Design the hub and rim of a driven wheel for a 160 g indoor robot car. Measure along the axle, outward from the front face of the gearbox.

The gearbox has a 3 mm steel shaft, 9.3 long, with a flat that leaves 2.5 across from 0.8 mm on. A fixed bush, 3.9 across, stands 0.6 proud round it. The rubber tyre sits from 3 to 11 mm. Its free bore is 36.2, with a groove inside at mid-width, 2.6 wide and 0.8 deep. The tyre must not creep off sideways.

The shaft is the wheel's only support. Each wheel carries under 1 N, and a held wheel sees the motor's stall torque of 0.09 N·m. It is fitted by hand push, without glue, and must not wobble. Nothing may stand out past 12 mm. We need 40,000 a year.

The wheel has to grip a plain D shaft without glue and keep its tyre. ABS, injection moulded, gives bore, spokes and rim in one shot.

The boss starts 1 mm from the gearbox, 0.4 clear of the bush, and its bore is 8.5 deep, so it takes nearly the whole shaft. The bore has 0.03 mm of play a side. Two ribs opposite the flat stand 0.1 into the shaft's circle, and as they crush they press the shaft against the flat. At stall, half the flat carries about 20 MPa on average over 7 mm, which ABS bears.

The rim is 37 across with a 1.3 mm wall, so the tyre is stretched by 2%. A rib 0.8 high and 2.6 wide fills the tyre's groove.

Ten curved spokes have flat backs on one plane, 4.8 mm from the rim's inner face. The mould parts there and needs no slides.

CAD program (CadQuery, mm):

```python
"""Wheel hub. z along the axle, outward, from the rim's inner face."""

import math
import cadquery as cq

TYRE_W = 8
RIM_D, RIM_WALL = 37, 1.3
RIM_RIB_H, RIM_RIB_W = 0.8, 2.6  # keeps the tyre on
RIM_MID = TYRE_W / 2
SPOKE_BACK = 4.8  # the spokes' flat backs, where the mould parts
SPOKES, SPOKE_W = 10, 1.9
SPOKE_ROWS = [(2.6, 35, 2.7), (6.4, 29, 2.6), (10.2, 20, 2.4), (14, 10, 2.1), (17.7, -1, 1.8)]  # radius, angle, height
SPOKE_PHASE = 21
CAP_D, CAP_H = 7.6, 3.2
BOSS_D, BOSS_OUT = 6, 2
BORE_DEPTH = 8.5
BORE_PLAY, FLAT_GRIP, CRUSH, CRUSH_R = 0.03, 0.02, 0.1, 0.3  # a side: two ribs are crushed by the shaft, and press it on the bore's flat
DRAFT = 1
SHAFT_D = 3
SHAFT_FLAT = 2.5


def polar(radius, angle):
    return radius * math.cos(math.radians(angle)), radius * math.sin(math.radians(angle))


def spoke():
    """One swept spoke: flat on the mould's parting, round on top, falling toward the rim."""
    points = [cq.Vector(*polar(r, SPOKE_PHASE + angle), SPOKE_BACK) for r, angle, _ in SPOKE_ROWS]
    params = [0.0]
    for a, b in zip(points, points[1:]):
        params.append(params[-1] + (b - a).Length)
    path = cq.Edge.makeSpline(points, parameters=params)
    half, top = SPOKE_W / 2, SPOKE_W / 2 - 0.1
    sections = []
    for at, param, (_, _, height) in zip(points, params, SPOKE_ROWS):
        way = path.tangentAt(param, mode="parameter")
        section = (
            cq.Workplane(cq.Plane(at, cq.Vector(0, 0, 1).cross(way), way))
            .moveTo(-top, height - top)
            .lineTo(-half, 0)
            .lineTo(half, 0)
            .lineTo(top, height - top)
            .threePointArc((0, height - 0.05), (-top, height - top))
            .close()
        )
        sections.append(section.val())
    return cq.Solid.makeLoft(sections)


outer, inner, slope = RIM_D / 2, RIM_D / 2 - RIM_WALL, math.tan(math.radians(DRAFT))
low, high, crest = RIM_MID - RIM_RIB_W / 2, RIM_MID + RIM_RIB_W / 2, outer + RIM_RIB_H
back, front = SPOKE_BACK * slope, (TYRE_W - SPOKE_BACK) * slope

rim = (
    cq.Workplane("XZ")
    .polyline([(inner, SPOKE_BACK), (inner + back, 0), (outer - back, 0), (outer, low), (crest - 0.1, low), (crest, SPOKE_BACK), (crest - 0.1, high),
               (outer, high), (outer - front, TYRE_W), (inner + front, TYRE_W)])
    .close()
    .revolve(360, (0, 0, 0), (0, 1, 0))
    .faces(">Z").edges().fillet(0.4)
)

top = (CAP_D / 2 - 0.2, SPOKE_BACK + CAP_H)
centre = (
    cq.Workplane("XZ")
    .polyline([(0, top[1]), (0, -BOSS_OUT), (BOSS_D / 2 - 0.15, -BOSS_OUT), (BOSS_D / 2, SPOKE_BACK), (CAP_D / 2, SPOKE_BACK), top])
    .close()
    .revolve(360, (0, 0, 0), (0, 1, 0))
    .faces(">Z").edges().fillet(1.2)
)

blade = spoke()
blades = [blade.moved(cq.Location((0, 0, 0), (0, 0, 1), i * 360 / SPOKES)) for i in range(SPOKES)]

# N20 D shaft, 3 mm with a flat at 2.5
shaft = (
    cq.Sketch()
    .circle(SHAFT_D / 2 + BORE_PLAY)
    .push([(0, SHAFT_FLAT - FLAT_GRIP)])
    .rect(SHAFT_D, SHAFT_D, mode="s")
    .reset()
    .push([polar(SHAFT_D / 2 - CRUSH + CRUSH_R, angle) for angle in (225, 315)])
    .circle(CRUSH_R, mode="s")
    .reset()
)
bore = cq.Workplane("XY", origin=(0, 0, -BOSS_OUT)).placeSketch(shaft).extrude(BORE_DEPTH)
lead_in = cq.Solid.makeCone(SHAFT_D / 2 + 0.4, SHAFT_D / 2 - 0.8, 1.2, cq.Vector(0, 0, -BOSS_OUT))

result = rim.union(centre).union(cq.Workplane().newObject(blades)).cut(bore).cut(lead_in)
```
